- Three of these hold a steel flange and an aluminium block apart and in line, each round an M5 tie rod. 900 a year.
- The two faces are 55.5 mm apart. Each has a seat 7 mm in diameter and 2 deep, concentric with the rod.
- The rod clamps each spacer with 4 kN; knocks on the unit add about 150 N.
- The flange is heated by a plasma and has no other good path for its heat, or for its earth, than through these pieces to the block.
- Room: from the rod's axis, 5.0 mm toward the middle of the unit and 6.1 mm outward.

Heat decides the material. With 49 mm² of section over 55.5 mm, 6061 conducts 0.15 W/K; stainless would give about a tenth. The piece stays bare, because an anodised end would break the earth path.

It is turned from drawn 9.525 mm bar, which fits the 10 mm of room without machining the outside. The bore of 5.3 clears the rod.

Each end has a pilot 6.96 mm in diameter and 1.6 long. It enters the 7 mm seat with 0.04 mm of play and stops 0.4 short of its floor, so the shoulders carry the load and set the distance. The highest stress is there: between the seat's edge and the chamfered rim lie 27 mm², and 4 kN makes 149 MPa, against a yield near 275.

Both ends are alike, so it cannot be fitted the wrong way round. The length between shoulders is the one to hold closely, and equal within a set of three.

The model, in build123d:

```python
"""Rod spacer."""

from build123d import *

BLOCK_Y = 75  # front of the mounting block
FINE_EDGE = 0.2
M5_CLEAR = 5.3
COLLAR_END_Y = 19.5
SPACER_D, SPACER_L = 9.525, BLOCK_Y - COLLAR_END_Y  # bar 3/8 inch: the spacers on the rods lead the flange's heat to the block
SPACER_SEAT = 7
SPACER_PILOT_D, SPACER_PILOT_L = SPACER_SEAT - 0.04, 1.6


def half_section(*points):
    """The outline of a turned piece: corners (r, z), or (r, z, radius) where they are rounded."""
    with BuildSketch(Plane.XZ) as section:
        with BuildLine():
            Polyline(*[point[:2] for point in points], close=True)
        make_face()
        for r, z, *radius in points:
            if any(radius):
                fillet(section.vertices().sort_by_distance((r, z))[0], *radius)
    return section.sketch


r, pilot = SPACER_D / 2, SPACER_PILOT_D / 2
end = [(M5_CLEAR / 2, -SPACER_PILOT_L), (pilot - FINE_EDGE, -SPACER_PILOT_L), (pilot, FINE_EDGE - SPACER_PILOT_L), (pilot, 0), (r - FINE_EDGE, 0), (r, FINE_EDGE)]
with BuildPart() as spacer:
    revolve(half_section(*end, *[(x, SPACER_L - z) for x, z in reversed(end)]), Axis.Z)

result = spacer.part
```
